A seam sensor beside a laser welding nozzle looks down through a Ø24 mm window in its underside, and needs a guard against spatter and reflected light, 300 a year. Measured from the lower edge of the case's side that faces the nozzle, the window's centre lies 52 mm away from the nozzle, whose tip is 98 mm to the other side and 249 mm lower. That side of the case is 44 mm wide and has two M4 threads, 7 mm deep, 11 and 29 mm above the edge; the welding head stands 20 mm from it. Across that width, measured from the case's front, which faces away from its mounting bracket, the threads lie at 21 mm and the window's centre at 22 mm; the nozzle's axis lies 3 mm before that front.

The guard must cut the line from nozzle to window and leave the view straight down free. Spatter hardly sticks to copper, which also reflects the laser's light and spreads the heat, so I use 3.04 mm copper sheet, laser cut and bent.

The line from the nozzle's tip to the window's centre passes the guard 249 × (1 − 95/150) = 91 mm below the case. A guard that hangs down 97 mm would cover the centre, but a ray to the window's far edge would still slip under it: it leaves the back of the sheet 249 × (1 − 98/162) = 98.4 mm below the case, 1.4 mm under that guard's edge, and light from the weld, which lies below the tip, passes lower still. So the guard hangs down 105 mm; that shades the whole window from a weld up to 16 mm below the tip.

Two wings, bent back by 22 mm, make it a channel: they stiffen it and catch spatter from the sides. They end 18 mm before the window's near edge. The channel is 45 mm wide, about as wide as the case, and starts 1 mm below it. A 31 mm wide tab runs up from its web onto the case's side, with two 4.5 mm holes for the screws. With their heads it takes about 5 of the 20 mm beside the welding head.

CAD program (build123d, mm):

```python
"""Spatter shield, drawn where it sits beside the nozzle.

z points up and x from the nozzle's axis, at x = 0 and y = -177, toward the sensor.
The lower edge of the case's side lies at x = 98, z = -97, and the case's front at y = -174.
"""

from functools import cache
from build123d import *

WAYS = {sign + axis: Vector(way) * (1 if sign == "+" else -1) for sign in "+-" for axis, way in zip("XYZ", ((1, 0, 0), (0, 1, 0), (0, 0, 1)))}
CLEAR = {3: 3.4, 4: 4.5, 5: 5.5, 6: 6.6, 8: 9.0, 10: 11.0, 12: 13.5}
CUT = Mode.SUBTRACT
APART = Mode.PRIVATE


def point(way, level, at=(0, 0)):
    u, v = at
    return Vector({"X": (level, u, v), "Y": (u, level, v), "Z": (u, v, level)}[way[-1]])


def stand(way, level=0, at=(0, 0), turn=0):
    """The place of a part whose own z points that way."""
    return Plane(point(way, level, at), WAYS["+Y" if way[1] == "X" else "+X"], WAYS[way]).location * Rot(0, 0, turn)


def outline(corners):
    """A sketch through corners (u, v), or (u, v, radius) where they are rounded."""
    turning = sum(a[0] * b[1] - a[1] * b[0] for a, b in zip(corners, [*corners[1:], corners[0]]))
    with BuildSketch() as sketch:
        Polygon(*[corner[:2] for corner in corners[:: 1 if turning > 0 else -1]], align=None)
        for u, v, *radius in corners:
            if radius and radius[0]:
                fillet(sketch.vertices().sort_by_distance((u, v))[0], radius[0])
    return sketch.sketch


def strip(line, thickness, radius):
    """The section of a sheet that is bent along the line and lies to its left."""
    runs = [(Vector(b) - Vector(a)).normalized() for a, b in zip(line, line[1:])]
    lefts = [Vector(-run.Y, run.X) for run in runs]
    near, far = [], []
    for k, corner in enumerate(line):
        a, b = lefts[max(k - 1, 0)], lefts[min(k, len(lefts) - 1)]
        across, turn = Vector(corner) + (a + b) * (thickness / (1 + a.dot(b))), a.cross(b).Z
        radii = (0, 0) if abs(turn) < 1e-9 else (radius + thickness, radius)[:: 1 if turn > 0 else -1]
        near.append((*corner, radii[0]))
        far.append((across.X, across.Y, radii[1]))
    return outline(near + far[::-1])


def pad(axis, sketch, start, end, draft=0, edge=0, mode=Mode.ADD):
    """Extrudes a sketch between two levels of an axis; edge rounds the far end."""
    way = WAYS[("+" if end > start else "-") + axis]
    plane = {"X": Plane.YZ, "Y": Plane.XZ, "Z": Plane.XY}[axis]
    faces = [Pos(point(axis, start)) * (plane * face) for face in sketch.faces()]
    faces = [face if face.normal_at().dot(way) > 0 else -face for face in faces]
    solids = extrude(faces, abs(end - start), dir=way, taper=draft, mode=APART).solids()
    if edge:
        solids = [solid.fillet(edge, solid.faces().sort_by(Axis((0, 0, 0), way))[-1].edges()) for solid in solids]
    return solids[0] if mode == APART else add(solids, mode=mode)


def rod(axis, d, start, end, at=(0, 0), mode=Mode.ADD):
    solid = Solid.make_cylinder(d / 2, abs(end - start), Plane(stand("+" + axis, min(start, end), at)))
    return solid if mode == APART else add(solid, mode=mode)


PLATE = 3.04
SENSOR_X = (98, 240)
SENSOR_Z = (-97, 10)
SHIELD_Z, SHIELD_Y, SHIELD_WING, SHIELD_BEND, SHIELD_SCREWS = (-202, -58), (-176, -131), 22, 3.2, [(-153, -68), (-153, -86)]  # hangs low enough to shade the window's far edge


def pierce(axis, d, points, start, end):
    add([rod(axis, d, start, end, at, APART) for at in points], mode=CUT)


@cache
def make_spatter_shield():
    (front, rear), web, wing = SHIELD_Y, SENSOR_X[0], SENSOR_X[0] + SHIELD_WING
    with BuildPart() as shield:
        pad("Z", strip([(wing, front + PLATE), (web, front + PLATE), (web, rear - PLATE), (wing, rear - PLATE)], PLATE, SHIELD_BEND), SHIELD_Z[0], SENSOR_Z[0] - 1)
        pad("X", outline([(front + 7, SENSOR_Z[0] - 2), (rear - 7, SENSOR_Z[0] - 2), (rear - 7, SHIELD_Z[1], 4), (front + 7, SHIELD_Z[1], 4)]), web - PLATE, web)
        pierce("X", CLEAR[4], SHIELD_SCREWS, web - PLATE, web)
    return shield.part


result = make_spatter_shield()
```
